We need 5,000 cylinder housings a year for a small air drive working at 8 bar among acid fumes. The datum is the pinion's upright axis at the base. Two greased pistons slide in a 40 mm bore, 30 mm up, and reach 44.2 mm from the axis; end caps enter the bore by 4.5 mm and take four M5 screws at ±21 mm across and ±24 mm up from the bore's axis. The pinion needs a 25 mm bore below, whose first 1.6 mm also take the valve's 24.9 mm centring ring, and a 15 mm bush bore above 50.5 mm. Two M6 stop screws come from the back, 10 mm either side and 42 mm up, each taking 1.7 kN. The base takes ISO 5211 F03 and F05, and the top a VDI/VDE 3845 box on 80 x 30 mm. In front, two G1/4 ports, 24 mm apart, carry the NAMUR pattern; one feeds the middle chamber, the other both caps.

One profile runs the whole length, so I extrude it in 6063-T6, saw it, machine it from six sides and hard anodise it, which gives the piston rings a hard bore and resists fumes.

The length is 99 mm: 44.2 mm of piston reach, 0.8 mm of air and 4.5 mm of cap at each end. The back, the thinnest side, leaves 8.5 mm beside the bore, only 0.8 x 40 / (2 x 8.5) = 1.9 MPa at 8 bar.

The front pad stands out to 36.5 mm. From the plain side at 26 mm, an 11 mm deep port would break into the cylinder. Behind the right port a 4 mm passage runs from end to end, 2.2 mm clear of the bore, and feeds both caps. The left port is drilled straight into the middle. The back bulges to 28.5 mm, which gives each stop screw 11.4 mm of thread below a small recess for its sealing ring.

The model, in FreeCAD:

```python
"""Housing."""

import math

import FreeCAD as App
import Part
from FreeCAD import Vector

LEAD_IN = 0.5
F03_PCD, F05_PCD = 36, 50  # ISO 5211
RECESS_D = 25
HOUSING_HALF, HOUSING_H, SIDE = 49.5, 60, 26
PAD_FROM, PAD_TO, LEDGE_Z = 1.5, 46.5, 49
PAD_Y = 36.5
BACK_Y, BACK_HALF = 28.5, 18.5
AXIS_Z, CYLINDER_D = HOUSING_H / 2, 40
PORT_X, PORT_Z, NAMUR_RISE = 12, 23.5, 16  # VDI/VDE 3845 (NAMUR) solenoid pad
PORT_THREAD = 13.157
PORT_DRILL = 11.8
PORT_TAPPED = 8.8
PORT_DEPTH = 11
AIR_D, PASSAGE_Y, PASSAGE_Z = 4, -21.5, 19
OPEN_FEED_Z, OPEN_FEED_DEPTH, SHUT_FEED_Z, SHUT_FEED_DEPTH = 25.5, 19, 20, 15
MOUTH_L, MOUTH_ANGLE = 1.5, 30  # lead-in for the pistons' rings
TOP_HOLES = (80, 30)  # VDI/VDE 3845 switch box face
CAP_SCREWS = (42, 48)  # across and up
M5, M6 = (5, 0.8), (6, 1)  # diameter, pitch
M5_DEPTHS, CAP_DEPTHS, F03_DEPTHS, M6_DEPTHS = (8, 10), (11, 13.5), (9.3, 11), (9, 11.5)  # tapped, drilled
LOWER_BORE, UPPER_BORE, SPOT_D, SPOT_Z = RECESS_D, 15, 20, 50.5  # the lower bore also takes the centring ring
STOP_X = 10
STOP_Z = 42
STOP_RECESS_D = 8.5
STOP_RECESS_H = 1.1
X, Y, Z = Vector(1, 0, 0), Vector(0, 1, 0), Vector(0, 0, 1)


def half_section(points):
    """A polygon to revolve."""
    return Part.Face(Part.makePolygon(points + points[:1]))


def turned(points):
    """A solid turned about Z from its half section (r, z)."""
    return half_section([Vector(r, 0, z) for r, z in points]).revolve(Vector(0, 0, 0), Z, 360)


def tapped_hole(thread, depths):
    """A blind tapped hole down from z = 0, with its countersink and the drill's point."""
    (d, pitch), (tapped, drilled) = thread, depths
    r, core = d / 2, (d - pitch) / 2
    return turned([(0, 0), (r + 0.2, 0), (r, -0.2), (r, -tapped), (core, -tapped), (core, -drilled), (0, -drilled - core * math.tan(math.radians(20)))])


def placed(hole, points, outward):
    """Copies of a hole at the points, each in a face that looks outward."""
    holes = []
    for point in points:
        copy = hole.copy()
        copy.Placement = App.Placement(point, App.Rotation(Z, outward))
        holes.append(copy)
    return holes


def corners(width, height):
    return [(sx * width / 2, sy * height / 2) for sx, sy in ((1, 1), (-1, 1), (-1, -1), (1, -1))]


def flange_holes(pcd):
    return corners(pcd / math.sqrt(2), pcd / math.sqrt(2))


def pad_outline():
    """Corners (y, z, radius) of the ledge and the solenoid pad, from the top down."""
    return [(-SIDE, LEDGE_Z, 0.8), (-BACK_Y, LEDGE_Z, 0.8), (-BACK_Y, PAD_TO, 0.8), (-PAD_Y, PAD_TO, 1), (-PAD_Y, PAD_FROM, 1), (-SIDE - PAD_FROM, PAD_FROM, 1)]


def housing_outline():
    """Corners (y, z, radius) of the extrusion."""
    step = BACK_Y - SIDE
    back = [(SIDE, 0, 2), (SIDE, AXIS_Z - BACK_HALF - step, 1), (BACK_Y, AXIS_Z - BACK_HALF, 1), (BACK_Y, AXIS_Z + BACK_HALF, 1), (SIDE, AXIS_Z + BACK_HALF + step, 1), (SIDE, HOUSING_H, 2)]
    return back + [(-SIDE, HOUSING_H, 2), *pad_outline(), (-SIDE, 0, 1)]


def rounded_outline(x, points):
    """A face across X at x, with its corners (y, z, radius) rounded."""
    vertices = [Vector(x, y, z) for y, z, _ in points]
    arcs = []
    for i, (_, _, radius) in enumerate(points):
        corner = vertices[i]
        before = (vertices[i - 1] - corner).normalize()
        after = (vertices[(i + 1) % len(vertices)] - corner).normalize()
        half = before.getAngle(after) / 2
        setback = radius / math.tan(half)
        middle = (before + after).normalize() * (radius / math.sin(half) - radius)
        arcs.append((corner + before * setback, corner + middle, corner + after * setback))
    edges = []
    for i, (start, middle, end) in enumerate(arcs):
        edges.append(Part.Arc(start, middle, end).toShape())
        edges.append(Part.LineSegment(end, arcs[(i + 1) % len(arcs)][0]).toShape())
    return Part.Face(Part.Wire(edges))


NAMUR_HOLES = [(-PORT_X, PORT_Z + NAMUR_RISE), (0, PORT_Z + NAMUR_RISE), (0, PORT_Z - NAMUR_RISE), (PORT_X, PORT_Z - NAMUR_RISE)]
FEEDS = [(-PORT_X, OPEN_FEED_Z, OPEN_FEED_DEPTH), (PORT_X, SHUT_FEED_Z, SHUT_FEED_DEPTH)]  # x, z and depth below the pad

r, lower, upper = CYLINDER_D / 2, LOWER_BORE / 2, UPPER_BORE / 2
housing = rounded_outline(-HOUSING_HALF, housing_outline()).extrude(X * (2 * HOUSING_HALF))

# Cylinder bore, and the passage beside it, which runs out into both caps
mouth = [(HOUSING_HALF - MOUTH_L, r), (HOUSING_HALF, r + MOUTH_L * math.tan(math.radians(MOUTH_ANGLE))), (HOUSING_HALF, 0)]
bore = half_section([Vector(x, y, AXIS_Z) for x, y in mouth + [(-x, y) for x, y in reversed(mouth)]])
housing = housing.cut(bore.revolve(Vector(0, 0, AXIS_Z), X, 360))
housing = housing.cut(Part.makeCylinder(AIR_D / 2, 2 * HOUSING_HALF, Vector(-HOUSING_HALF, PASSAGE_Y, PASSAGE_Z), X))

# Pinion bores
housing = housing.cut(turned([(0, 0), (lower + LEAD_IN, 0), (lower, LEAD_IN), (lower, AXIS_Z), (SPOT_D / 2, AXIS_Z), (SPOT_D / 2, SPOT_Z),
                              (upper + LEAD_IN, SPOT_Z), (upper, SPOT_Z + LEAD_IN), (upper, HOUSING_H - LEAD_IN), (upper + LEAD_IN, HOUSING_H), (0, HOUSING_H)]))

# Cap screws
for side in (1, -1):
    points = [Vector(side * HOUSING_HALF, y, AXIS_Z + z) for y, z in corners(*CAP_SCREWS)]
    housing = housing.cut(placed(tapped_hole(M5, CAP_DEPTHS), points, X * side))

# Base and top
for pcd, thread, depths in ((F03_PCD, M5, F03_DEPTHS), (F05_PCD, M6, M6_DEPTHS)):
    points = [Vector(x, y, 0) for x, y in flange_holes(pcd)]
    housing = housing.cut(placed(tapped_hole(thread, depths), points, Vector(0, 0, -1)))
points = [Vector(x, y, HOUSING_H) for x, y in corners(*TOP_HOLES)]
housing = housing.cut(placed(tapped_hole(M5, M5_DEPTHS), points, Z))

# Solenoid pad: the left port feeds the middle chamber, the right one the passage
points = [Vector(x, -PAD_Y, z) for x, z in NAMUR_HOLES]
housing = housing.cut(placed(tapped_hole(M5, M5_DEPTHS), points, Vector(0, -1, 0)))
port = turned([(0, 0), ((PORT_THREAD + LEAD_IN) / 2, 0), (PORT_THREAD / 2, -LEAD_IN / 2), (PORT_THREAD / 2, -PORT_TAPPED),
               (PORT_DRILL / 2, -PORT_TAPPED), (PORT_DRILL / 2, -PORT_DEPTH), (0, -PORT_DEPTH)])
points = [Vector(x, -PAD_Y, PORT_Z) for x in (-PORT_X, PORT_X)]
housing = housing.cut(placed(port, points, Vector(0, -1, 0)))
for x, z, depth in FEEDS:
    housing = housing.cut(Part.makeCylinder(AIR_D / 2, depth, Vector(x, -PAD_Y, z), Y))

# Stop screws, each with a recess for its ring
for x in (-STOP_X, STOP_X):
    point = Vector(x, BACK_Y, STOP_Z)
    housing = housing.cut(Part.makeCylinder(M6[0] / 2, BACK_Y, point, Vector(0, -1, 0)))
    housing = housing.cut(Part.makeCylinder(STOP_RECESS_D / 2, STOP_RECESS_H, point, Vector(0, -1, 0)))

result = housing.removeSplitter()
Part.show(result)
```
